We need a carrier for the mains parts of a bench blotter. It also closes the window in the back of the plastic case. Measure x from the middle plane, y forward from the face where the mains inlet's flange seats, and z up from the case's four screw bosses.

- Bosses for 3.5 mm screws: x ±85, y 85 and 315.
- Power supply, 0.98 kg, 124 x 225 mm: M4 threads at x ±25, y 145 and 295. Screws may enter 4 mm at most.
- Case window: 184 x 72 mm, centred at z 39.5.
- Snap-in inlet for a 1.5 mm panel: opening 27.5 wide x 47.5 high at x 68, z 35.5.
- Steel flanges inside the back: M3 threads at x ±55 and ±85, z 69.5, give or take 1 mm in height.

Warm air leaves through the window, and protective earth is bonded here. One person carries the unit, so keep it light. 3,000 a year.

The inlet fixes the sheet at 1.5 mm. That also suits the supply: an M4 x 5 screw from below enters 3.5 of the 4 mm allowed. I take aluminium 5052-H32, which weighs about 0.33 kg here against 1 kg in steel. It is laser-cut and folded once, because 3,000 a year don't repay a press tool.

The floor is 204 mm wide and runs 335 mm forward, just past the supply. The back stands 78.5 mm high, so it overlaps the window by 10 mm at each side and 3 mm at the top. The bend's inner radius equals the sheet's thickness.

Fourteen upright slots of 3 x 40 mm beside the inlet give about 16 cm² for the warm air. The four M3 holes are slots 5.4 mm high, which take up the 1 mm either way. A reamed 4 mm hole near the inlet takes a self-clinching earth stud.

CAD program (CadQuery, mm):

```python
"""Chassis. Here y runs toward the rear: the inlet's flange seats at y = 215, and the case's screw bosses end at z = 16.5."""

import cadquery as cq

SIDES = (-1, 1)
M3_CLEAR = 3.4
M4_CLEAR = 4.5
CHASSIS_W, CHASSIS_Y, CHASSIS_Z, CHASSIS_T, PANEL_TOP = 204, (-120, 215), 16.5, 1.5, 95
CHASSIS_SCREWS = [(s * 85, y) for s in SIDES for y in (-100, 130)]
PANEL_SLOTS, PANEL_SLOT, PANEL_SLOT_Z = [x for x in range(-80, 30, 8)], (3, 40), 50
INLET_AT, INLET_CUT = (68, 52), (27.5, 47.5)
EARTH_AT = (84, 160)
SUPPLY_Y = -5
SUPPLY_HOLES = [(s * 25, t * 75) for s in SIDES for t in SIDES]
FLOOR_HOLES = CHASSIS_SCREWS + [(x, SUPPLY_Y + y) for x, y in SUPPLY_HOLES]
REAR_SCREWS = [(s * x, 86) for s in SIDES for x in (55, 85)]

(front, back), t, z = CHASSIS_Y, CHASSIS_T, CHASSIS_Z

floor_holes = (
    cq.Workplane("XY", origin=(0, 0, z))
    .pushPoints(FLOOR_HOLES)
    .circle(M4_CLEAR / 2)
    .pushPoints([EARTH_AT])
    .circle(4 / 2)
    .extrude(t)
)

rear_openings = (
    cq.Workplane("XZ", origin=(0, back, 0))
    .pushPoints([INLET_AT])
    .rect(*INLET_CUT)  # for an IEC 60320 C14 inlet with switch and fuse
    .pushPoints([(x, PANEL_SLOT_Z) for x in PANEL_SLOTS])
    .slot2D(*PANEL_SLOT[::-1], angle=90)
    .pushPoints(REAR_SCREWS)
    .slot2D(M3_CLEAR + 2, M3_CLEAR, angle=90)
    .extrude(t)
)

chassis = (
    cq.Workplane("YZ")
    .polyline([(front, z), (back, z), (back, PANEL_TOP), (back - t, PANEL_TOP), (back - t, z + t), (front, z + t)])
    .close()
    .extrude(CHASSIS_W / 2, both=True)
    .edges(cq.selectors.NearestToPointSelector((0, back - t, z + t)))
    .fillet(t)
    .edges("|X and >Y and <Z")
    .fillet(2 * t)
    .cut(floor_holes)
    .cut(rear_openings)
)

result = chassis
```
